- Carries a satellite receiver with compass above a drone's arm, and folds down for transport.
- Datum: the hinge pin's axis, with the rod upright.
- Hinge: a 2 mm pin in a slot 5.1 mm wide. The slot's floor lies 2.55 mm below the pin's axis; the rod swings 90 degrees and rests on that floor when folded.
- A locking nut with a 5.1 mm bore slides along the rod. Screwed down, it steadies the rod up to 14.5 mm above the pin.
- Top: a holder with a 5.1 mm socket, 9 mm deep, whose floor is 89.5 mm above the pin. Its M3 set screw presses 4 mm above the socket's mouth, square to the hinge pin, and must fix the receiver's heading.
- Holder and receiver weigh about 50 g, centred 100 mm above the pin.
- Rotors turn 42 to 54 times a second in hover; blades pass at 84 to 108.
- Nothing magnetic.
- 1,000 a year.

Vibration sets what a rod here must do. The rod is pinned at its foot and steadied by the nut a = 14.5 mm higher. With 50 g on L = 85 mm of free length, a 5 mm aluminium rod rings at √(3EI/(mL²(L + a)))/2π, or about 68 Hz. That lies between the rotors' rate and the blades'. Frequency goes with the square of the diameter, so 4 mm would fall among the rotors' 42 to 54 and 6 mm among the blades' 84 to 108. The slot, nut and socket fit 5 mm too.

The pin hole leaves only about 1.5 mm of metal on each side, so I choose 7075-T6, which is also non-magnetic. The rod is turned, cross-drilled and anodised.

Its lower end is a half ball centred on the 2.05 mm pin hole, so it can swing in the slot without catching the floor. The length is 92 mm. Near the top a flat, 6 mm long and 0.5 mm deep, takes the set screw, and the receiver can't turn away from its heading.

The part in build123d (millimetres):

```python
"""Mast rod. The mast rings at about 68 Hz: above the rotors' 42 to 54 turns a second in hover, and below their blades' 84 to 108.

z = 0 is the rod's lower tip, 2.5 mm below the hinge pin's axis.
"""

from build123d import *

DOWEL_D = 2
PIN_PLAY = 0.05
MAST_D = 5
MAST_L = 92
MAST_TOP_SOCKET = 9
MAST_FLAT = 2
MAST_FLAT_L = 6
MAST_SET_Z = 4
DOWN = (Align.CENTER, Align.CENTER, Align.MAX)
ALONG_X = Rot(0, 90, 0)


def drilled(places, d, depth):
    """Holes that run along -z of each place."""
    with Locations(*places):
        Cylinder(d / 2, depth, align=DOWN, mode=Mode.SUBTRACT)


MAST_FLAT_Z = MAST_L - MAST_TOP_SOCKET + MAST_SET_Z

r = MAST_D / 2
with BuildPart() as rod:
    with BuildSketch(Plane.XZ):
        with BuildLine():
            RadiusArc((0, 0), (r, r), -r)
            Polyline((r, r), (r, MAST_L), (0, MAST_L), (0, 0))
        make_face()
    revolve(axis=Axis.Z)
    drilled([Pos(MAST_D, 0, r) * ALONG_X], DOWEL_D + PIN_PLAY, 2 * MAST_D)
    with Locations((0, -MAST_FLAT - r, MAST_FLAT_Z)):
        Box(MAST_D, MAST_D, MAST_FLAT_L, mode=Mode.SUBTRACT)

result = rod.part
```
